- In a spray chamber, etchant runs down both side walls. Below, a loose splash cover leans against each wall. This strip must lead the liquid over the cover's top edge to its chamber side.
- Lengths are measured from the cabinet's front.
- The cover's upright plate is 3 mm thick and lies flat on the wall, from 30 to 292 mm, with its top edge 616 mm above the bench. A fixed plate of the same section continues it from 295 to 357 mm.
- For cleaning, the cover swings 33° about its top edge at the wall, its foot moving inward, and is then drawn out along its own slope. The strip stays in place.
- The wall is PVC. Ferric chloride, up to 40 °C.
- Two per machine, 120 a year.

The strip has to lap the cover's edge and still let the cover swing out. It is PVC, which resists the etchant and is welded to the wall along its top, so that nothing runs behind it.

I rout it from 10 mm sheet, 17 mm high and 327 mm long, to span both plates. A rebate 9 mm high and 7 mm deep leaves a 3 mm lip, which hangs 5 mm below the cover's top edge.

The swing sets the rebate. At 33° the outer face of the 3 mm plate stands 3 × cos 33° + (5 + 3 × sin 33°) × tan 33° = 6.8 mm from the wall at the lip's lower edge, just inside the 7 mm. A lip 1 mm longer would need 7.5 mm and catch the cover. The plate's corner rises 1.6 mm in the swing and has 4 mm above it.

The section is constant, so a strip turned end for end fits the opposite wall.

CAD program (CadQuery, mm):

```python
"""Drip strip. Welded to the wall along its top, it laps the loose cover's upright plate, the baffle, so that what runs down the wall stays in the chamber.
Drawn lying on its back: z runs from the wall into the chamber, and y up from the lower edge, 611 mm above the bench.
On the left wall, x = 0 is the end 30 mm from the cabinet's front; on the right wall, it is the rear end, at 357 mm."""

import cadquery as cq

WALL = 10
BAFFLE_Y = (30, 357)
DRIP_Z = (611, 628)
DRIP_REBATE = (9, 7)

length = BAFFLE_Y[1] - BAFFLE_Y[0]
strip = (
    cq.Workplane("XY")
    .box(length, DRIP_Z[1] - DRIP_Z[0], WALL, centered=False)
    .cut(cq.Workplane("XY").box(length, *DRIP_REBATE, centered=False))
)

result = strip
```
